- Carries the torque of a powered knee brace from its shaft to a bar along the shin.
- Datum: knee axis = Z, z 0 at the bar's face toward the leg; X up, so the shin lies at negative x.
- Shaft: 14 mm square, 19.4 mm across its rounded corners, from z 3.3 to its shoulder at z 13, with an M6 thread in its end. A 22 × 4 mm cap under an M6 screw holds this part on; it may stand 1 mm proud of z 0.
- Bar: 20 × 8 mm, z 0–8, top end at x −15, corners rounded to a 4 mm radius. It has an M6 thread at x −32.5 and holes for 5 × 12 mm dowels at x −20 and −43.5.
- Torque: 30 N m in use, both ways; 65 N m if the relief valves open.
- Room: a housing lies at z 14, and the calf cuff begins at x −48.5.
- Make 150 a year.

The torque reverses, so neither joint may work loose. I mill the lever from 7075 plate, 13 mm thick, which leaves 1 mm to the housing, and broach the square through a hub of 30 mm diameter. At the square's corners 5.1 mm of hub remains.

The arm is 26 mm wide and ends at x −48. The bar lies in a slot 8 mm deep, with 0.1 mm of play a side, under a 5 mm floor. The slot only places the bar. The torque goes through two dowels pressed into floor and bar, 23.5 mm apart: 30 N m / 23.5 mm = 1.28 kN each, or 51 MPa on 5 × 5 mm of floor. At 65 N m it is 111 MPa, still low for 7075. The M6 screw between them only holds the two together, and its head is countersunk in the floor, so the housing stays clear.

A recess of 22.5 mm, 3 mm deep, sinks the cap on the leg's side.

CAD program (FreeCAD, mm):

```python
"""Knee lever."""

import math

import FreeCAD as App
import Part
from FreeCAD import Vector

SQUARE = 14
LEVER_T = 13
LEVER_W = 26
LEVER_HUB = 15
LEVER_L = 48
BAR_W, BAR_T, BAR_X, BAR_CORNER, BAR_PLAY = 20, 8, (-15, -146), 4, 0.1  # 8 thick for the twist of a one-sided brace
LEVER_SCREW, LEVER_DOWELS, LEVER_DOWEL = -32.5, (-20, -43.5), (5, 12)  # the dowels are tight in lever and bar, and bear the knee's torque
AXLE_CAP_D = 22
AXLE_CAP_SUNK = 3
CLEARANCE = {2.5: 2.7, 3: 3.4, 4: 4.5, 5: 5.5, 6: 6.6}
SUNK_HEAD = 2.24
DRILL_POINT = 140  # included angle
PRESS = -0.02


def reamed(d, depth):
    return [("drill", round(d - 0.2, 1), depth + 1), ("sink", round(d + 0.6, 1), 0), ("ream", d, depth)]


def countersunk(d, depth):
    return [("drill", CLEARANCE[d], depth), ("sink", round(SUNK_HEAD * d, 2), 0)]


def hole(at, along, cuts):
    at, along = Vector(*at), Vector(*along)
    room = []
    for kind, d, depth in cuts:
        r = d / 2
        if kind == "sink":
            room.append(Part.makeCone(r, 0, r, at, along))
        else:
            room.append(Part.makeCylinder(r, depth, at, along))
        if kind == "drill":
            point = r / math.tan(math.radians(DRILL_POINT / 2))
            room.append(Part.makeCone(r, 0, point, at + along * depth, along))
    return room[0].multiFuse(room[1:])


def rooms(holes):
    return [hole(*h) for h in holes]


LEVER_HOLES = ([((LEVER_SCREW, 0, LEVER_T), (0, 0, -1), countersunk(6, LEVER_T - BAR_T + 1))]
               + [((x, 0, LEVER_T), (0, 0, -1), reamed(LEVER_DOWEL[0] + PRESS, LEVER_T - BAR_T + 0.5)) for x in LEVER_DOWELS])


def lever_outline():
    r, w = 10, LEVER_W / 2
    # the fillet touches the straight side and the hub
    center = Vector(-math.sqrt((LEVER_HUB + r) ** 2 - (w + r) ** 2), w + r, 0)
    side = Vector(center.x, w, 0)
    hub = center * (LEVER_HUB / (LEVER_HUB + r))
    middle = center + (side + hub - center * 2).normalize() * r
    side2, hub2, middle2 = [Vector(p.x, -p.y, 0) for p in (side, hub, middle)]
    sides = Part.makePolygon([side, Vector(-LEVER_L, w, 0), Vector(-LEVER_L, -w, 0), side2])
    edges = [Part.Arc(hub2, Vector(LEVER_HUB, 0, 0), hub).toShape(),
             Part.Arc(hub, middle, side).toShape(),
             *sides.Edges,
             Part.Arc(side2, middle2, hub2).toShape()]
    return Part.Face(Part.Wire(edges))


def bar_room(play=0):
    w, top, end = BAR_W / 2 + play, BAR_X[0] + play, BAR_X[1] - play
    bar = Part.makeBox(top - end, 2 * w, BAR_T, Vector(end, -w, 0))
    corners = [e for e in bar.Edges if e.BoundBox.ZLength > BAR_T / 2]
    return bar.makeFillet(BAR_CORNER, corners)


lever = lever_outline().extrude(Vector(0, 0, LEVER_T))
lever = lever.cut(bar_room(BAR_PLAY))
lever = lever.cut(Part.makeBox(SQUARE, SQUARE, LEVER_T, Vector(-SQUARE / 2, -SQUARE / 2, 0)))
lever = lever.cut(Part.makeCylinder(AXLE_CAP_D / 2 + 0.25, AXLE_CAP_SUNK))
for room in rooms(LEVER_HOLES):
    lever = lever.cut(room)

result = lever.removeSplitter()
Part.show(result)
```
